Back half of the drum that hides the electrics of a wheeled hospital machine. Heights z in mm above the floor, radii from the vertical axis, back toward +y.
- Base plate: radius 264, z 139 to 151. Two tabs, 104 wide, pass out at 45° and 135°.
- Fixing blocks bond to the inside at z 151 to 161, radius 267.5.
- Foam seal: radius 192.5 to 202.5, standing from z 268 to 276 when free; squeeze it by about 2.5. It lies in a step round the lower plate, whose top is at z 273.
- Round collar, radius 187.5, rises through the top to z 281.
- Mains switch: bezel 26 × 50, centred at z 201, its face at y 262; the rocker's raised end reaches y 269. Fingers must reach it; knocks must not.
- The front half meets it at y = 0. Under each seam a rib, 10 wide, is bonded to the back half, from the foam down to z 153; the front half laps onto it, and it leads fluid down the wall.
- Wiped daily; fluid must run off. Lifts off for service.
- 200 a year, so no costly mould.

At 200 a year a vacuum-formed ABS shell with a 3 mm wall is the affordable way to a drum this size. Forming asks for draft, so the side leans in by 1 degree from a radius of 271 mm at the rim, and the shoulder is rounded.

The top rises 4.5 mm from the shoulder to the seal, so fluid runs outward. Its underside lies at z 273.5 and presses the foam by 2.5 mm. The opening clears the collar by 1 mm, and the edge stops 0.5 mm short of the middle plane, half of a 1 mm seam. The seam is open, so the cover needs the ribs under it to carry off what runs in.

Notches 106 mm wide, open at the rim, let the cover drop over the tabs with 1 mm on each side. The switch window is 44 mm wide, reaches z 232 and is also open at the rim, so a long cutter can take it out from there. The wall beside it stands about 7 mm proud of the bezel, level with the rocker's raised end, so a flat knock cannot push the rocker over.

CAD program (OpenSCAD, mm):

```openscad
// Rear cover: the back half of the drum, with a window for the mains switch

$fn = 360;

CASTER_H = 139;
CASTER_ANGLES = [45, 135];
CHASSIS_T = 12;
TAB_W = 104;
FLOOR = CASTER_H + CHASSIS_T;  // top of the chassis
DRUM_R = 271;
DRUM_Z = 135;
DRUM_DRAFT = 1;
COVER_WALL = 3;
SHOULDER_Z = 250;
CROWN_R = 246;
CROWN_Z = 272;
COVER_LAND_R = 200;
COVER_SEAM = 1;    // between the halves
COVER_GAP = 1;     // round the collar
COVER_LIFT = 0.5;  // over the lower plate
// at the back, round the mains switch, which lies sunk in it
WINDOW_W = 44;
WINDOW_TOP = 232;
WINDOW_ROUND = 4;
LOWER_TOP = 273;
COLLAR_R = 187.5;
eps = 1;

function unit(v) = v / norm(v);

// The arc that rounds corner p between a and b, on a counterclockwise outline.
function rounded(a, p, b, r, steps = 16) =
    let (
        u = unit(a - p),
        v = unit(b - p),
        half = acos(u * v) / 2,
        centre = p + unit(u + v) * r / sin(half),
        from = p + u * r / tan(half) - centre,
        start = atan2(from[1], from[0]),
        sweep = 180 - 2 * half
    )
    [for (i = [0 : steps])
        let (t = start + sweep * i / steps)
        centre + r * [cos(t), sin(t)]];

function drum_radius(z) = DRUM_R - (z - DRUM_Z) * tan(DRUM_DRAFT);

// The drum as a solid, its faces set in by inset; z is the height above the floor.
module drum(inset, bottom) {
    land = LOWER_TOP + COVER_LIFT + COVER_WALL - inset;
    slope = atan2(CROWN_Z - SHOULDER_Z, drum_radius(SHOULDER_Z) - CROWN_R);
    shoulder_z = SHOULDER_Z - inset * tan(45 - slope / 2);
    crown_r = CROWN_R - inset * tan(slope / 2);

    foot = [drum_radius(bottom) - inset, bottom];
    shoulder = [drum_radius(shoulder_z) - inset, shoulder_z];
    crown = [crown_r, CROWN_Z - inset];
    rim = [COVER_LAND_R, land];

    rotate_extrude()
        polygon(concat(
            [[0, bottom], foot],
            rounded(foot, shoulder, crown, 9 - inset),
            rounded(shoulder, crown, rim, 12 - inset),
            [rim, [0, land]]
        ));
}

// One half of the drum; the halves meet on the x axis and press on the foam round the lower plate.
module base_cover() {
    difference() {
        drum(0, DRUM_Z);
        drum(COVER_WALL, DRUM_Z - 1);
        cylinder(r = COLLAR_R + COVER_GAP, h = 2 * LOWER_TOP);

        // the other half
        translate([-DRUM_R - eps, -DRUM_R - eps, 0])
            cube([2 * (DRUM_R + eps), DRUM_R + eps + COVER_SEAM / 2, 2 * LOWER_TOP]);

        // room for the caster tabs
        for (a = CASTER_ANGLES)
            rotate([0, 0, a])
                translate([DRUM_R - 20, -(TAB_W + 2) / 2, FLOOR + 0.5 - 30])
                    cube([40, TAB_W + 2, 30]);
    }
}

module window() {
    translate([0, COVER_LAND_R + DRUM_R, 0])
        rotate([90, 0, 0])
            linear_extrude(DRUM_R)
                offset(r = WINDOW_ROUND, $fn = 96)
                    offset(delta = -WINDOW_ROUND)
                        translate([-WINDOW_W / 2, 0])
                            square([WINDOW_W, WINDOW_TOP]);
}

difference() {
    base_cover();
    window();
}
```
